This is the front landing leg of a 16 kg vertical take-off drone. It carries about 8 kg of that, touches down at 1 m/s on every flight and at 1.5 m/s now and then, with the rotors still bearing two thirds of the weight. It must spring back each time.

The datum is the middle of the flat seat under the fuselage, 138 mm above the floor. The seat is 50 mm long and 26 wide. In it is a socket 32.2 mm long fore and aft, 12.2 wide and 31 deep, its mouth relieved for a 2 mm radius at each end. A 3.4 mm hole crosses the socket 7 mm ahead of the datum and 6 above it.

A rubber foot, 22 mm across and 10 high with an M4 thread in its top, stands straight below the datum. A belly cover starts 207 mm aft and must open downward. The belly ahead of it comes down to the seat's height 115 mm aft, and to about 1 mm below it near the cover. The leg hangs in a 20 m/s airstream. We need 60 a year.

A leg that must give, yet put its foot straight under its seat, wants to be a hairpin: one arm runs aft, turns, and the other comes forward to the foot. I cut it by water jet from 12 mm 7075-T6 plate and smooth the cut edges lengthwise. They carry the highest stress, and a laser would leave fine cracks in them. The blade then stands edge-on to the air, and its depth can vary freely along the arms.

The upper arm starts 9 mm deep and the toe is 6 mm. Both deepen toward the knee, which is 21 mm, because the moment grows with distance from the foot. That spreads the stress and stores more energy per gram. The knee ends 206 mm aft, just clear of the cover.

A tang of 32 x 30 mm fills the socket, with 2 mm fillets at its foot. The shoulders on both sides of it, 50 mm overall, bear on the seat. An M3 cross screw only keeps it in. Rolled plate can be several tenths over its 12 mm, and the socket leaves 0.2, so a thicker plate has its tang skimmed to 12 mm.

Bending of the two arms gives about 35 N per mm at the foot. I expect about 16 mm of travel at 1 m/s, and 820 N and 360 MPa at 1.5 m/s, the stress being highest inside the knee, where the bend raises it, against a yield of 503. A drop test must confirm both.

The model, in CadQuery:

```python
"""Nose leg. A hairpin spring cut from plate, which stands edge-on to the air; both arms deepen toward the knee, so that they are evenly stressed.

x points aft and y up. The blade lies between z = 0 and z = 12, so the brief's datum is at (0, 0, 6)."""

import math
import cadquery as cq

DATUM = 300  # the wing's chord plane above the floor, from which NOSE_SEAT_Z counts; the brief's datum is the seat
BOND = 0.1  # here only the tolerance for finding the tang's corners
LEAF_T = 6
FOOT = (22, 10)
FOOT_HOLE_D = 4.5
NOSE_SEAT_Z = -162
BLADE_T, TANG, BLADE_ROOT, TOE = 12, (32, 30), (25, 9), 8  # the tang's length and height; the root's half length and depth; the toe's half length, less 1
KNEE_OUTSIDE, KNEE_INSIDE = (175, -35, 31), (169, -36, 16)  # the hairpin's two arcs: aft of the foot, under the seat, radius
TANG_FILLET = 2
LEG_SCREW_AT = (-7, 6)

TOE_Z = FOOT[1] - DATUM - NOSE_SEAT_Z  # its sole, under the nose leg's seat


def hairpin(top, knee, bottom):
    """What two tangents enclose, which run from two points round an arc behind them."""
    x, y, r = knee

    def touch(p, side):
        angle = math.atan2(y - p[1], x - p[0]) + side * math.acos(-r / math.dist(p, (x, y)))
        return x + r * math.cos(angle), y + r * math.sin(angle)

    return (
        cq.Workplane("XY")
        .moveTo(*touch(top, 1))
        .threePointArc((x + r, y), touch(bottom, -1))
        .lineTo(*bottom)
        .lineTo(*top)
        .close()
        .extrude(BLADE_T)
    )


def nose_leg_blade():
    """x points aft; the origin is the middle of the seat, on which the shoulders on both sides of the tang bear."""
    (half, depth), toe_top = BLADE_ROOT, TOE_Z + LEAF_T
    root = cq.Workplane("XY").center(0, -depth / 2).rect(2 * half, depth).extrude(BLADE_T)
    toe = cq.Workplane("XY").center(0, TOE_Z + LEAF_T / 2).rect(2 * TOE + 2, LEAF_T).extrude(BLADE_T)
    gap = (
        cq.Workplane("XY")
        .polyline([(0, -depth), (0, toe_top), (TOE, toe_top), (half, -depth)])
        .close()
        .extrude(BLADE_T)
    )
    tang = cq.Workplane("XY").center(0, TANG[1] / 2).rect(*TANG).extrude(BLADE_T)
    blade = (
        hairpin((half, 0), KNEE_OUTSIDE, (TOE, TOE_Z))
        .union(root)
        .union(toe)
        .cut(hairpin((half, -depth), KNEE_INSIDE, (TOE, toe_top)))
        .cut(gap)
        .union(tang)
    )
    blade = blade.edges("|Z").edges("<X").edges("<Y").fillet(depth - 3)
    return (
        blade.edges("|Z")
        .filter(lambda corner: abs(abs(corner.Center().x) - TANG[0] / 2) < BOND)
        .fillet(TANG_FILLET)
    )


leg_screw = cq.Workplane("XY").center(*LEG_SCREW_AT).circle(3.4 / 2).extrude(BLADE_T)
foot_screw = cq.Workplane("XZ", origin=(0, TOE_Z, BLADE_T / 2)).circle(FOOT_HOLE_D / 2).extrude(-LEAF_T)

result = nose_leg_blade().cut(leg_screw).cut(foot_screw)
```
